Each stator tooth of a 230 V servo motor needs an insulating piece on both of its ends, to carry the coil round the corner and away from the iron. Twelve teeth make 24 a motor, 288,000 a year.

Datum: the core's end face, with x outward along the tooth from the motor's axis. The tooth is 6 mm wide, and wire may lie from x 22.8 to 33.6. The bundle stands up to 7.6 mm above the core at its outer end and about 5 mm at its inner end. Paper 0.2 mm thick lies between the coil and the piece's sides, and the coil's inner bend is 0.8 mm. Teeth stand 30° apart, and a winding needle needs 1.8 mm between neighbouring pieces.

At the rear, a ring board 1.6 mm thick rests 8.5 mm above the core, with a 1.4 mm hole over each tooth at x 34.4. Stay between x 21.75 and 35.4. The winding runs hot and is varnished.

The piece is a saddle between two cheeks. At 288,000 a year it is injection moulded, in flame-retardant PBT with 30% glass, which insulates and stays stiff beside a hot winding. The whole form lies in one mould half, with 1° of draft on the cheeks.

The saddle is as wide as the tooth and 2.8 mm high. Its edges are rounded to 0.6 mm, so that with the paper the wire bends round 0.8 mm.

The outer cheek is 8.5 mm high, above the wire, and doubles as the seat for the ring board. It is 1.6 mm thick and carries a 1.2 mm post, which stands 0.6 mm through the board and locates it. The inner cheek needs only 5.5 mm. Its width of 9.6 mm is set by the needle: neighbouring cheeks stand 2.0 mm apart at their closest, against the 1.8 mm needed.

One shape serves both ends of the core; at the front the post is simply unused.

The part in CadQuery (millimetres):

```python
"""Tooth insulator. It stands on the end of a tooth that lies along x: a saddle between two cheeks, and a post for the phase ring."""

import cadquery as cq

TOOTH_W = 6
SHOE_BACK = 22.8
SLOT_BACK = 33.6
LINER_T = 0.2
SADDLE_H = 2.8
COIL_BEND_R = 0.8
INNER_CHEEK, OUTER_CHEEK = (1, 9.6, 5.5), (1.6, 14, 8.5)  # thick, wide, high
POST, POST_H, MOULD_DRAFT = 1.2, 2.2, 1
POST_R = SLOT_BACK + OUTER_CHEEK[0] / 2

inner = SHOE_BACK - INNER_CHEEK[0] / 2
insulator = cq.Workplane("XY")
for (thick, wide, high), x in ((INNER_CHEEK, inner), (OUTER_CHEEK, POST_R)):
    cheek = (
        cq.Workplane("XY", origin=(x, 0, 0))
        .rect(thick, wide)
        .extrude(high, taper=MOULD_DRAFT)
    )
    insulator = insulator.add(cheek)

saddle = (
    cq.Workplane("YZ", origin=(inner, 0, 0))
    .rect(TOOTH_W, SADDLE_H, centered=(True, False))
    .extrude(POST_R - inner)
    .edges("|X and >Z")
    .fillet(COIL_BEND_R - LINER_T)
)
post = (
    cq.Workplane("XY", origin=(POST_R, 0, OUTER_CHEEK[2]))
    .circle(POST / 2)
    .extrude(POST_H)
)

result = saddle.union(insulator).union(post)
```
